This cover mounts a waterproof servo and carries its output. Zero is the middle of its joint with the 12 x 23 mm body, z up, in mm.

- Mount: plate top at z 1, M2 screws at y ±14, either one at x 0 or two at x ±3.5. The horn pulls 69 N at z 12.1.
- Output at y 5.7: a 9.4 wheel from z 1.4 to 4.8, a 10 x 2.5 bearing above it from z 4.9, then a 5 mm shaft with a 0.6 O-ring at about z 8.1.
- Two gear pins, 1.2 at y -0.3 up to z 7.05 and 1.0 at y -5.85 up to z 4.65. A 3.8 pinion turns on the first, up to z 4.8.
- The body's eight-sided spigot, 10.64 x 21.64 x 1.3, enters with a 0.45 O-ring. M1.2 screws reach z 3.6 at x ±4.85, y ±10.35.

Black that can't chip, light, IP67; 30,000 a year.

The mount comes first. Lugs 1.5 mm thick each have an open 2.6 mm slot between two 2.2 mm holes, so either screw pattern fits. A pull across the case is the hardest: it twists each lug with 69 x 11.1 / 2 = 383 N mm, about 46 MPa in its 12 mm wide root.

I mill it from 6061-T6 and anodise it black, with seats and threads masked. Pilot, bearing seat and pin holes are cut in one setting, since they fix the gear centres.

The wheel's pocket is 10.2 mm across because the bearing has to pass through it. The O-ring runs in a 6.04 mm bore, which squeezes it 13 percent. That groove ends above the body's top at z 7.9, so a 9 mm boss, 1 mm high, adds metal round it.

Two hollows beside the second pin leave it a rib 2.8 mm wide and save 0.7 g. The corners are tapped 4.1 mm deep.

CAD program (CadQuery, mm):

```python
"""Top case. Z 0 is the underside of the whole servo, so the joint, the brief's zero, is at Z 19.2; X and Y are the brief's."""

import cadquery as cq
from math import pi, radians, tan

LENGTH, WIDTH, HEIGHT = 23, 12, 27.1
CORNER_R = 1
UPPER_JOINT = 19.2
TOP_CHAMFER, EDGE_BREAK = 0.5, 0.1
BOSS_D, BOSS_TOP, BOSS_CHAMFER = 9, 28.1, 0.3
LUG_SPAN, LUG_UNDER, LUG_T, LUG_R, LUG_BLEND = 32, 20.2, 1.5, 0.8, 0.2
LUG_PITCH, LUG_SLOT_W, LUG_HOLE_D, LUG_HOLE_PITCH = 28, 2.6, 2.2, 7
LUG_TOP = LUG_UNDER + LUG_T
OUTPUT_Y = 5.7
IDLER_Y = -0.3
SECOND_Y = -5.85
LEAD_IN, FUNNEL_L, FUNNEL_ANGLE, FINE = 0.1, 0.3, 30, 0.05
FUNNEL_SLOPE = tan(radians(FUNNEL_ANGLE))
CORNER_CUT, ROOM_R = 3.3, 1.6
REBATE = 0.38
PILOT = 0.65
COVER_WALL = 0.8
WALL = 1
REBATE_DEPTH = 0.5
PILOT_DEPTH = 1.4
MOUTH = REBATE - FUNNEL_L * FUNNEL_SLOPE
SCREW_D = 1.2
SCREW_PITCH = 0.25
SCREW_EDGE = 1.15
SCREW_TAP_DEPTH = 4.1
SCREW_DRILL_DEPTH = 4.7
SCREWS = [(i * (WIDTH / 2 - SCREW_EDGE), j * (LENGTH / 2 - SCREW_EDGE)) for j in (-1, 1) for i in (-1, 1)]
FIRST_FACE, SECOND_FACE, THIRD_FACE, OUTPUT_FACE = 0.7, 1, 1.45, 3.4
WHEEL_GAP = 0.2
END_PLAY = 0.1
DECK, THRUST_PAD_H = 16.75, 0.1
FIRST_Z = DECK + THRUST_PAD_H
SECOND_Z = FIRST_Z + FIRST_FACE + WHEEL_GAP
THIRD_Z = SECOND_Z + SECOND_FACE + WHEEL_GAP
OUTPUT_Z = THIRD_Z + THIRD_FACE + WHEEL_GAP
LOW_CEILING, CEILING = UPPER_JOINT + PILOT_DEPTH, OUTPUT_Z + OUTPUT_FACE + END_PLAY
WHEEL_POCKET_D = 10.2
PINION_POCKET_W = 4.4
HOLLOW_W, HOLLOW_L, HOLLOW_TOP, HOLLOWS = 3.6, 7, 26.3, [(-3.2, -5.5), (3.2, -5.5)]
PIN_D, PIN_L, PIN_Z = 1.2, 11, 15.25
SECOND_PIN_D, SECOND_PIN_L, SECOND_PIN_Z = 1, 6, SECOND_Z + END_PLAY
PIN_GRIP = 0.008
SECOND_PIN_GRIP = 0.015  # tighter, as this pin hangs by its fit alone
PIN_HOLES = [(IDLER_Y, PIN_D - PIN_GRIP, CEILING, PIN_Z + PIN_L), (SECOND_Y, SECOND_PIN_D - SECOND_PIN_GRIP, LOW_CEILING, SECOND_PIN_Z + SECOND_PIN_L)]

UPPER_BEARING_D, UPPER_BEARING_W, UPPER_BEARING_Z = 10, 2.5, CEILING
UPPER_SEAT = UPPER_BEARING_Z + UPPER_BEARING_W + END_PLAY
UPPER_SHOULDER_D = 8
SHOULDER_RELIEF = 0.1
UPPER_SEAT_LEAD_IN = 0.08
UPPER_SEAT_D = UPPER_BEARING_D
SHAFT_EXIT_D = 5.3
SHAFT_GLAND_D = 6.04
SHAFT_GLAND_TOP = 27.8


def level(z):
    return cq.Workplane("XY", origin=(0, 0, z))


def edges_at(body, z, width=2 * WIDTH, length=2 * LUG_SPAN):
    """Edges that lie at one height, within a rectangle about the centre."""
    low, high = (-width / 2, -length / 2, z - FINE), (width / 2, length / 2, z + FINE)
    return body.edges(cq.selectors.BoxSelector(low, high, boundingbox=True))


def case_block(z, height, inset=0):
    return level(z).rect(WIDTH - 2 * inset, LENGTH - 2 * inset).extrude(height).edges("|Z").fillet(CORNER_R - inset)


def room_corners(inset):
    """Corners of the sealed room's octagon, counter-clockwise."""
    x, y, cut = WIDTH / 2 - inset, LENGTH / 2 - inset, CORNER_CUT - inset * (1 - tan(pi / 8))
    near = [(-x, cut - y), (cut - x, -y), (x - cut, -y), (x, cut - y)]
    return near + [(x, y - cut), (x - cut, y), (cut - x, y), (-x, y - cut)]


def room_radius(inset):
    return ROOM_R + WALL - inset


def room_outline(inset):
    corners = room_corners(inset)
    return cq.Sketch().polygon(corners + corners[:1]).vertices().fillet(room_radius(inset)).reset()


def bore(y, profile):
    """A turned bore on the centre plane, from its (radius, Z) points."""
    return cq.Workplane("XZ", origin=(0, y, 0)).polyline(profile).close().revolve(360, (0, 0, 0), (0, 1, 0))


def joint_socket(joint):
    """What a cover gives up to the middle case's spigot: the pilot, the rebate for the case ring, and one funnel that leads into both."""
    pilot = level(joint).placeSketch(room_outline(PILOT)).extrude(PILOT_DEPTH)
    rebate = level(joint).placeSketch(room_outline(REBATE)).extrude(REBATE_DEPTH)
    funnel_top = cq.Location(cq.Vector(0, 0, (COVER_WALL - MOUTH) / FUNNEL_SLOPE))
    funnel = level(joint).placeSketch(room_outline(MOUTH), room_outline(COVER_WALL).moved(funnel_top)).loft(ruled=True)
    return pilot.union(rebate).union(funnel)


def lug_blends():
    """The blend from the body's ends into the top of the lugs."""
    blends = case_block(LUG_TOP, -LUG_BLEND, -2 * LUG_BLEND).union(case_block(LUG_TOP, 2 * LUG_BLEND))
    blends = edges_at(blends, LUG_TOP, WIDTH + 2 * LUG_BLEND, LENGTH + 2 * LUG_BLEND).fillet(LUG_BLEND)
    return blends.intersect(cq.Workplane("XY").box(WIDTH - 2 * EDGE_BREAK, LUG_SPAN, HEIGHT, centered=(True, True, False)))


# Lugs
lug_holes = level(LUG_UNDER).rarray(LUG_HOLE_PITCH, LUG_PITCH, 2, 2).circle(LUG_HOLE_D / 2).extrude(LUG_T)
lug_slots = (
    level(LUG_UNDER)
    .pushPoints([(0, -LUG_SPAN / 2), (0, LUG_SPAN / 2)])
    .slot2D(LUG_SPAN - LUG_PITCH + LUG_SLOT_W, LUG_SLOT_W, 90)
    .extrude(LUG_T)
)
case = (
    level(LUG_UNDER)
    .rect(WIDTH, LUG_SPAN)
    .extrude(LUG_T)
    .edges("|Z")
    .fillet(LUG_R)
    .cut(lug_holes)
    .cut(lug_slots)
    .edges("|Z")
    .filter(lambda e: abs(e.Center().x) < LUG_SLOT_W and abs(e.Center().y) > LUG_SPAN / 2 - FINE)
    .fillet(LUG_BLEND)
    .faces("|Z")
    .edges()
    .chamfer(EDGE_BREAK)
)

# Body and boss
case = case.union(case_block(UPPER_JOINT, HEIGHT - UPPER_JOINT)).union(lug_blends())
case = edges_at(case, HEIGHT).chamfer(TOP_CHAMFER)
case = case.union(level(HEIGHT).center(0, OUTPUT_Y).circle(BOSS_D / 2).extrude(BOSS_TOP - HEIGHT))
case = edges_at(case, HEIGHT).sort(lambda e: e.Length())[-1].fillet(LUG_BLEND)  # the cutter's corner, as at the lugs
case = edges_at(case, BOSS_TOP).chamfer(BOSS_CHAMFER)
case = case.cut(joint_socket(UPPER_JOINT))

# Pocket for the third pinion, and two hollows beside the rib that carries the second pin
case = case.cut(
    level(LOW_CEILING)
    .center(0, (IDLER_Y + OUTPUT_Y) / 2)
    .slot2D(OUTPUT_Y - IDLER_Y + PINION_POCKET_W, PINION_POCKET_W, 90)
    .extrude(CEILING - LOW_CEILING)
)
case = case.cut(level(LOW_CEILING).pushPoints(HOLLOWS).slot2D(HOLLOW_L, HOLLOW_W, 90).extrude(HOLLOW_TOP - LOW_CEILING))

# The output wheel's pocket, bearing seat, O-ring gland and the spline's way out
gland = UPPER_SEAT + SHOULDER_RELIEF
case = case.cut(
    bore(
        OUTPUT_Y,
        [
            (0, LOW_CEILING),
            (WHEEL_POCKET_D / 2, LOW_CEILING),
            (WHEEL_POCKET_D / 2, CEILING),
            (UPPER_SEAT_D / 2 + UPPER_SEAT_LEAD_IN, CEILING),
            (UPPER_SEAT_D / 2, CEILING + UPPER_SEAT_LEAD_IN),
            (UPPER_SEAT_D / 2, UPPER_SEAT),
            (UPPER_SHOULDER_D / 2, UPPER_SEAT),
            (UPPER_SHOULDER_D / 2, gland),
            (SHAFT_GLAND_D / 2 + FUNNEL_L * FUNNEL_SLOPE, gland),
            (SHAFT_GLAND_D / 2, gland + FUNNEL_L),
            (SHAFT_GLAND_D / 2, SHAFT_GLAND_TOP),
            (SHAFT_EXIT_D / 2, SHAFT_GLAND_TOP),
            (SHAFT_EXIT_D / 2, BOSS_TOP),
            (0, BOSS_TOP),
        ],
    )
)

# Each pin is pressed to the floor of its hole; the tapped corners
for y, diameter, mouth, end in PIN_HOLES:
    r = diameter / 2
    case = case.cut(bore(y, [(0, mouth), (r + LEAD_IN, mouth), (r, mouth + LEAD_IN), (r, end), (0, end)]))
case = case.cut(level(UPPER_JOINT).pushPoints(SCREWS).circle(SCREW_D / 2).extrude(SCREW_TAP_DEPTH))
case = case.cut(level(UPPER_JOINT).pushPoints(SCREWS).circle((SCREW_D - SCREW_PITCH) / 2).extrude(SCREW_DRILL_DEPTH))

result = case
```
